- Holds motor, lead screw and slider of a micro servo on its circuit board.
- Datum: middle of the board's top face; x toward the tail, z up.
- Board: holes for M0.8 × 2.5 screws from below, 1.7 projecting, at (−7.8, 4.5), (7.2, 4.5), (−7.2, −5), (−0.3, −5); 0.75 locating holes at (−7.5, 0.03), (6.9, 0.03).
- Motor: can 4.05 × 7.6, front face x = −7.6, axis y −2.38, z 2.6; enters from behind. Front nose 2.3 across.
- Screw: greased bronze, axis y 1.7, z 2.7; 0.9 journal, flange face x = −8.67; 1.43 rear sleeve, of MoS2-filled nylon, end face x = 7.52. End float 0.2. Shaft centres 4.08 ± 0.07.
- Slider, 4.3 long, enters from below: foot 2.5 wide to z 1.95, nut 1.9 wide to z 3.5, tab 0.9 thick above. Centre travels x −4.85 to 4.25; stops 0.6 beyond.
- Thrust 1.3 N; humid air.
- 100,000 yearly.

One moulding holds both shafts, so their 4.08 mm spacing does not depend on assembly. Nylon is tough enough for thin hoops that spring over the can, and it runs well against a greased bronze journal.

The motor sits in a 4.0 mm bore under two hoops, 0.4 mm thick and 1.4 mm wide. Three cradles fill the lengths between and beside them. Nothing lies directly under a hoop, so the mould opens straight. A 0.4 mm stop meets the can's front face. The bore is only 0.05 mm smaller than the can, and swelling and creep use that up, so a spot of cyanoacrylate at the rear hoop holds the motor.

The guide is 16.6 mm long with 0.65 mm walls at its base. Its channel steps from 2.7 to 2.1 mm wide, which leaves 0.1 mm beside foot and nut. The narrow part is 14.6 mm long, and its ends are the stops.

The front journal is drilled to 0.95 mm. The back wall has a 1.5 mm seat for the sleeve, with a 1.0 mm hole for the thread. From room air to 90% humidity, the 16 mm of nylon between the thrust faces grow by 0.13 mm, and 30 K add 0.035 mm, which together take 0.165 of the 0.2 mm end float. A frame fitted dry from the mould would grow by about 0.1 mm more and jam the screw, so it is conditioned to room air before assembly. Four lugs take the screws, and two 0.55 mm dowels enter the board.

The part in FreeCAD (millimetres):

```python
"""Frame."""

import FreeCAD as App
import Part
from FreeCAD import Vector
from math import radians, sqrt, tan

STROKE = 9.1
OVERRUN = 0.6  # beyond the stroke, to each stop; the reversed motor brakes from full speed in 0.55
SCREW_Y, SCREW_Z = 1.7, 2.7
MODULE, GEAR_TEETH, PINION_TEETH = 0.16, 41, 10
CENTRES = MODULE * (GEAR_TEETH + PINION_TEETH) / 2
MOTOR_Z = 2.6
MOTOR_Y = SCREW_Y - sqrt(CENTRES**2 - (SCREW_Z - MOTOR_Z) ** 2)
DRAFT = 0.6
GUIDE_X, GUIDE_L, GUIDE_W, GUIDE_H = -0.3, 16.6, 4.0, 4.2
GUIDE_FRONT, GUIDE_BACK = GUIDE_X - GUIDE_L / 2, GUIDE_X + GUIDE_L / 2
GUIDE_SHOULDER_R, GUIDE_END_R = 0.9, 0.5
WALL = 0.65
SLOT_L, SLOT_W, SLOT_R = 15.0, 1.15, 0.4
CHANNEL_L, CHANNEL_W, CHANNEL_R = GUIDE_L - 2 * WALL, GUIDE_W - 2 * WALL, 0.2
LEDGE_Z, ROOF_Z, NECK_W = 2.0, GUIDE_H - WALL, 2.1  # the channel narrows over the slider's foot, and ends there in the stops
JOURNAL_D, JOURNAL_CORE_D = 0.95, 0.75  # in the front wall: cored, then drilled to size from the motor's seat
SLEEVE_SEAT_D, SLEEVE_SEAT_L, TAIL_HOLE_D = 1.5, 0.55, 1.0  # in the back wall: the collar's sleeve runs here, and the thread passes clear
WALL_BACK = GUIDE_BACK - SCREW_Z * tan(radians(DRAFT))  # at the screw's height
SEAT_D, HOOP_T, HOOP_W = 4.0, 0.4, 1.4
HOOP_X = (-6.4, -2.6)  # their front faces
BRIDGE_W, BRIDGE_TOP_W, BRIDGE_RISE = 2.4, 1.3, 0.3
SEAT_FRONT, SEAT_BACK, SEAT_WALL_H = -8.0, 0.8, 2.3
SEAT_STEP = 0.3  # the seat runs on behind its last lug
SEAT_SIDE = MOTOR_Y - SEAT_D / 2 - HOOP_T
CRADLE_GAP, CRADLE_SPAN, CRADLE_FOOT_H = 0.1, 3.5, 0.9  # their feet back the lugs' screws
SHUT_OFF = 3  # degrees that the cradles' ends lean beside each hoop, where the mould's halves meet
STOP_T, STOP_NOTCH_D = 0.4, 2.8
LUG_D, LUG_H, LUG_ROOT_R = 1.6, 1.8, 0.2
LUG_HOLE_D = 0.65
GUIDE_LUG_Y, MOTOR_LUG_Y = 4.5, -5.0
LUGS = [(x, y) for front, back, y in ((GUIDE_FRONT, GUIDE_BACK, GUIDE_LUG_Y), (SEAT_FRONT, SEAT_BACK - SEAT_STEP, MOTOR_LUG_Y))
        for x in (front + LUG_D / 2, back - LUG_D / 2)]
DOWEL_D = 0.55
DOWEL_L = 0.5
DOWEL_PITCH = 14.4
DOWELS = [(GUIDE_X + side * DOWEL_PITCH / 2, SCREW_Y - (GUIDE_W - WALL) / 2) for side in (-1, 1)]
LEAD_IN = 0.1  # on bores and pegs
SLIDER_L = 4.3
BETWEEN_STOPS = SLIDER_L + STROKE + 2 * OVERRUN
ALONG_X = Vector(1, 0, 0)


def guide_outline(z):
    """The drafted outline of the guide at height z."""
    inset = z * tan(radians(DRAFT))
    x, y = GUIDE_L / 2 - inset, GUIDE_W / 2 - inset
    corners = [Vector(GUIDE_X + i * x, SCREW_Y + j * y, z) for i, j in ((-1, -1), (1, -1), (1, 1), (-1, 1))]
    return Part.makePolygon(corners + corners[:1])


def slot_outline(z):
    """The drafted outline of the tab's slot at height z."""
    inset = (GUIDE_H - z) * tan(radians(DRAFT))
    x, y = SLOT_L / 2 - SLOT_R, SLOT_W / 2 - SLOT_R
    arcs = [Part.makeCircle(SLOT_R - inset, Vector(GUIDE_X + i * x, SCREW_Y + j * y, z), Vector(0, 0, 1), angle, angle + 90)
            for i, j, angle in ((1, 1, 0), (-1, 1, 90), (-1, -1, 180), (1, -1, 270))]
    edges = []
    for arc, following in zip(arcs, arcs[1:] + arcs[:1]):
        edges += [arc, Part.makeLine(arc.Vertexes[-1].Point, following.Vertexes[0].Point)]
    return Part.Wire(edges)


def channel():
    """The room in the guide: wide for the slider's foot, narrower for its nut, and square at the ends where its tab passes."""
    steps = []
    for length, width, height in ((CHANNEL_L, CHANNEL_W, LEDGE_Z), (BETWEEN_STOPS, NECK_W, ROOF_Z)):
        step = Part.makeBox(length, width, height, Vector(GUIDE_X - length / 2, SCREW_Y - width / 2, 0))
        steps.append(step.makeFillet(CHANNEL_R, [e for e in step.Edges if e.CenterOfMass.z > 0.1]))
    passage = Part.makeBox(BETWEEN_STOPS, SLOT_W, ROOF_Z, Vector(GUIDE_X - BETWEEN_STOPS / 2, SCREW_Y - SLOT_W / 2, 0))
    return steps[0].fuse([steps[1], passage]).removeSplitter()


def back_bearing():
    """The room in the back wall: the seat for the collar's sleeve, with its lead-in, and the hole for the screw's tail."""
    x = WALL_BACK - SLEEVE_SEAT_L
    tail = Part.makeCylinder(TAIL_HOLE_D / 2, 2 * WALL, Vector(x - WALL, SCREW_Y, SCREW_Z), ALONG_X)
    seat = Part.makeCylinder(SLEEVE_SEAT_D / 2, WALL, Vector(x, SCREW_Y, SCREW_Z), ALONG_X)
    lead_in = Part.makeCone(SLEEVE_SEAT_D / 2, SLEEVE_SEAT_D / 2 + LEAD_IN, LEAD_IN,
                            Vector(WALL_BACK - LEAD_IN / 2, SCREW_Y, SCREW_Z), ALONG_X)
    return tail.fuse([seat, lead_in]).removeSplitter()


def arch(grow, x, length):
    """A hoop's inside, grown by so much: the motor's seat, open below, with a bridge that lets it flex."""
    r = SEAT_D / 2 + grow
    base, top = BRIDGE_W / 2 - HOOP_T + grow, BRIDGE_TOP_W / 2 - (HOOP_T - grow) / 2
    root = sqrt(r**2 - base**2)

    def at(y, z):
        return Vector(x, MOTOR_Y + y, MOTOR_Z + z)

    half = r * sqrt(0.5)
    section = Part.Wire([
        Part.makeLine(at(-r, 0), at(-r, -MOTOR_Z)),
        Part.makeLine(at(-r, -MOTOR_Z), at(r, -MOTOR_Z)),
        Part.makeLine(at(r, -MOTOR_Z), at(r, 0)),
        Part.Arc(at(r, 0), at(half, half), at(base, root)).toShape(),
        Part.makeLine(at(base, root), at(top, r + BRIDGE_RISE)),
        Part.makeLine(at(top, r + BRIDGE_RISE), at(-top, r + BRIDGE_RISE)),
        Part.makeLine(at(-top, r + BRIDGE_RISE), at(-base, root)),
        Part.Arc(at(-base, root), at(-half, half), at(-r, 0)).toShape(),
    ])
    solid = Part.Face(section).extrude(Vector(length, 0, 0))
    corners = [e for e in solid.Edges if e.BoundBox.XLength > length / 2 and e.CenterOfMass.z > MOTOR_Z + root / 2]
    return solid.makeFillet(HOOP_T / 2, corners)


def cradle_underside(x, length):
    """The air under a cradle."""
    air = Part.makeBox(length, CRADLE_SPAN, CRADLE_FOOT_H, Vector(x, MOTOR_Y - CRADLE_SPAN / 2, 0))
    return air.cut(Part.makeCylinder(MOTOR_Z - CRADLE_GAP, length, Vector(x, MOTOR_Y, MOTOR_Z), ALONG_X))


def cradle(x, length, diameter):
    """A cradle whose front face lies at x, hollowed to the diameter."""
    block = Part.makeBox(length, SEAT_D + 2 * HOOP_T, SEAT_WALL_H, Vector(x, SEAT_SIDE, 0))
    hollow = Part.makeCylinder(diameter / 2, length, Vector(x, MOTOR_Y, MOTOR_Z), ALONG_X)
    return block.cut(hollow).cut(cradle_underside(x, length))


def under_hoop(x):
    """The room under the hoop whose front face lies at x. It is as long as the hoop at the bridge, and widens toward the base."""
    height = MOTOR_Z + SEAT_D / 2 + BRIDGE_RISE
    spread = height * tan(radians(SHUT_OFF))
    y = MOTOR_Y - SEAT_D
    trapezoid = Part.makePolygon([
        Vector(x - spread, y, 0),
        Vector(x + HOOP_W + spread, y, 0),
        Vector(x + HOOP_W, y, height),
        Vector(x, y, height),
        Vector(x - spread, y, 0),
    ])
    room = Part.Face(trapezoid).extrude(Vector(0, 2 * SEAT_D, 0))
    return arch(0, x - HOOP_W / 2, 2 * HOOP_W).common(room)


CRADLES = [(front, back - front) for front, back in zip((SEAT_FRONT, *(x + HOOP_W for x in HOOP_X)), (*HOOP_X, SEAT_BACK))]
drilled = True

# Guide
frame = Part.makeLoft([guide_outline(0), guide_outline(GUIDE_H)], True, True)
shoulders = [e for e in frame.Edges if e.BoundBox.XLength > GUIDE_L / 2 and e.CenterOfMass.z > GUIDE_H - 0.01]
frame = frame.makeFillet(GUIDE_SHOULDER_R, shoulders)
ends = [e for e in frame.Edges if abs(e.CenterOfMass.x - GUIDE_X) > GUIDE_L / 2 - 0.1 and e.CenterOfMass.z > 0.1]
frame = frame.makeFillet(GUIDE_END_R, ends)

# Outer wall of the motor's seat
seat = [Part.makeBox(SEAT_BACK - SEAT_FRONT, HOOP_T, SEAT_WALL_H, Vector(SEAT_FRONT, SEAT_SIDE, 0))]
# Cradles
for x, width in CRADLES:
    seat.append(cradle(x, width, SEAT_D))
# Stop for the can's front face
seat.append(cradle(SEAT_FRONT, STOP_T, STOP_NOTCH_D))
frame = frame.fuse(seat).removeSplitter()

# Hoops
for x in HOOP_X:
    hoop = arch(HOOP_T, x, HOOP_W).cut(arch(0, x, HOOP_W))
    frame = frame.fuse(hoop).removeSplitter()
    frame = frame.cut(under_hoop(x)).removeSplitter()

# Lead-in for the motor
frame = frame.cut(Part.makeCone(SEAT_D / 2 + LEAD_IN / 2, SEAT_D / 2 - LEAD_IN / 2, 4 * LEAD_IN,
                                Vector(SEAT_BACK, MOTOR_Y, MOTOR_Z), Vector(-1, 0, 0)))

# Lugs, in two pairs, each blended into the wall that it stands against
for pair, face in ((LUGS[:2], SCREW_Y + GUIDE_W / 2 - LEAD_IN / 2), (LUGS[2:], SEAT_SIDE)):
    (front, y), (back, _) = pair
    out = -1 if y < face else 1
    root = face - out * HOOP_T / 2
    r = LUG_D / 2
    blend = face + out * LUG_ROOT_R
    bulge = LUG_ROOT_R * (1 - sqrt(0.5))
    outline = Part.Wire([
        Part.makeLine(Vector(front - r, root, 0), Vector(front - r, y, 0)),
        Part.Arc(Vector(front - r, y, 0), Vector(front, y + out * r, 0), Vector(front + r, y, 0)).toShape(),
        Part.makeLine(Vector(front + r, y, 0), Vector(front + r, blend, 0)),
        Part.Arc(Vector(front + r, blend, 0), Vector(front + r + bulge, face + out * bulge, 0),
                 Vector(front + r + LUG_ROOT_R, face, 0)).toShape(),
        Part.makeLine(Vector(front + r + LUG_ROOT_R, face, 0), Vector(back - r - LUG_ROOT_R, face, 0)),
        Part.Arc(Vector(back - r - LUG_ROOT_R, face, 0), Vector(back - r - bulge, face + out * bulge, 0),
                 Vector(back - r, blend, 0)).toShape(),
        Part.makeLine(Vector(back - r, blend, 0), Vector(back - r, y, 0)),
        Part.Arc(Vector(back - r, y, 0), Vector(back, y + out * r, 0), Vector(back + r, y, 0)).toShape(),
        Part.makeLine(Vector(back + r, y, 0), Vector(back + r, root, 0)),
        Part.makeLine(Vector(back + r, root, 0), Vector(front - r, root, 0)),
    ])
    frame = frame.fuse(Part.Face(outline).extrude(Vector(0, 0, LUG_H))).removeSplitter()
frame = frame.cut([Part.makeCylinder(LUG_HOLE_D / 2, LUG_H, Vector(x, y, 0)) for x, y in LUGS])
frame = frame.cut(channel())

# Slot for the tab
frame = frame.cut(Part.makeLoft([slot_outline(GUIDE_H - WALL), slot_outline(GUIDE_H)], True, True))

# Dowels
for x, y in DOWELS:
    dowel = Part.makeCylinder(DOWEL_D / 2, DOWEL_L, Vector(x, y, -DOWEL_L))
    dowel = dowel.makeChamfer(LEAD_IN, [e for e in dowel.Edges if e.CenterOfMass.z < -DOWEL_L + 0.01])
    frame = frame.fuse(dowel)
frame = frame.removeSplitter()

# Journals
journal = Vector(GUIDE_FRONT, SCREW_Y, SCREW_Z)
frame = frame.cut(Part.makeCylinder((JOURNAL_D if drilled else JOURNAL_CORE_D) / 2, 2 * WALL, journal, ALONG_X))
if drilled:
    frame = frame.cut(Part.makeCone(JOURNAL_D / 2 + LEAD_IN / 2, JOURNAL_D / 2, LEAD_IN / 2, journal, ALONG_X))
frame = frame.cut(back_bearing())

result = frame.removeSplitter()
Part.show(result)
```
